This is the stiff drum inside a pool robot's brush roller. A robot has four, so we need 80,000 a year. Measure z along the roller from the robot's middle.

- A rubber sleeve covers z 1 to 131. Its bore widens from 52.9 to 55.8 mm and must be stretched by 0.6 mm on the radius. Four grooves in it, 4.9 mm wide and out to radius 29.2 at the outer end, run from z 21 to 131 and take the drive.
- A 6 mm steel rod runs through the middle and carries the inner end, turning freely.
- At z 131 an end piece plugs in: 52 mm across, 8 mm deep, with two dogs 8 mm wide and 5.5 mm deep, out to radius 28, midway between grooves.
- A second roller begins at z = 0.

A jam can bring 1.5 N m. The roller runs under water and must not trap air.

Torque comes in at the outer end and goes out along the sleeve, so I make a cup: open at z 131, closed near the middle. ABS is stiff enough; shared by four keys at a radius of 29 mm, 1.5 N m is only 13 N each.

The outside tapers from 57 to 54 mm, which gives the sleeve its 0.6 mm of stretch and is also the mould's draft. Four keys stand 1 mm proud. The wall is 2.5 mm throughout, parallel to the taper.

The floor carries a tube round the rod, nearly 12 mm long, with a bore of 6.45 mm that narrows to about 6.2. Its face stops at z 0.2, short of the next roller. Four 6 mm holes in the floor let the air out and water in.

Two notches in the mouth, 8.4 mm wide and 6 mm deep, take the dogs. They are open toward the parting line, so the mould needs no slides.

The model, in CadQuery:

```python
"""Roller core. A cup whose floor runs on the rod; the roller end's dogs sit in the notches of its mouth."""

import math
import cadquery as cq

WALL = 2.5
DRAFT, LEAST_DRAFT = 1.0, 0.65
SLEEVE_FROM, SLEEVE_TO = 1, 131
CORE_R, CORE_DRAFT, CORE_KEYS, CORE_VENTS = 28.5, 0.65, 4, (20.5, 6)
ROD_D = 6


def lean(height, draft=DRAFT):
    """How far a drafted face moves in over that height."""
    return abs(height) * math.tan(math.radians(draft))


def turned(*profile):
    """A profile of (radius, z) revolved about the z axis."""
    return cq.Workplane("XZ").polyline(profile).close().revolve(360, (0, 0, 0), (0, 1, 0))


def post(d, root, tip, draft=DRAFT):
    """A round boss or core pin: d across at its root, and narrower by the draft at its tip."""
    return turned((0, root), (d / 2, root), (d / 2 - lean(tip - root, draft), tip), (0, tip))


def bore(d, mouth, floor, lead=0.0, draft=0.0):
    """A hole from its mouth to its floor, with a lead-in."""
    way = math.copysign(lead, floor - mouth)
    chamfer = [(d / 2 + lead, mouth), (d / 2, mouth + way)] if lead else [(d / 2, mouth)]
    return turned((0, mouth), *chamfer, (d / 2 - lean(floor - mouth, draft), floor), (0, floor))


def pad(x0, x1, width, root, tip, draft=DRAFT):
    """A rectangle raised from root to tip with draft: a rib, a wall or, subtracted, a pocket."""
    by = lean(tip - root, draft)
    return (
        cq.Workplane("XY", origin=((x0 + x1) / 2, 0, root))
        .rect(x1 - x0, width)
        .workplane(offset=tip - root)
        .rect(x1 - x0 - 2 * by, width - 2 * by)
        .loft(ruled=True)
    )


def core_radius(z):
    return CORE_R - lean(SLEEVE_TO - z, CORE_DRAFT)


def core_outside():
    """The roller core's tapered drum with its drive keys."""
    drum = turned((0, SLEEVE_FROM), *((core_radius(z), z) for z in (SLEEVE_FROM, SLEEVE_TO)), (0, SLEEVE_TO))
    key = pad(CORE_R - 5, CORE_R + 1, 5, SLEEVE_TO, SLEEVE_FROM + 20, draft=CORE_DRAFT)
    for k in range(CORE_KEYS):
        drum = drum.union(key.rotate((0, 0, 0), (0, 0, 1), k * 360 / CORE_KEYS))
    return drum


floor = SLEEVE_FROM + WALL
cavity = turned(
    (5.5, floor), (core_radius(floor) - WALL, floor), (CORE_R - WALL, SLEEVE_TO - 0.5),
    (CORE_R - WALL + 0.5, SLEEVE_TO), (0, SLEEVE_TO), (0, 12), (5.3, 12),
)
core = (
    core_outside()
    .cut(cavity)
    .union(post(14, SLEEVE_FROM, 0.2))
    .cut(bore(ROD_D + 0.45, 0.2, 12, lead=0.5, draft=LEAST_DRAFT))
)

# the air leaves here when the robot is sunk
vent = bore(CORE_VENTS[1], floor, SLEEVE_FROM, draft=DRAFT).translate((CORE_VENTS[0], 0, 0))
for angle in (0, 90, 180, 270):
    core = core.cut(vent.rotate((0, 0, 0), (0, 0, 1), angle))

notch = pad(CORE_R - 5, CORE_R + 2, 8.4, SLEEVE_TO, SLEEVE_TO - 6)
for angle in (45, 225):
    core = core.cut(notch.rotate((0, 0, 0), (0, 0, 1), angle))

result = core
```
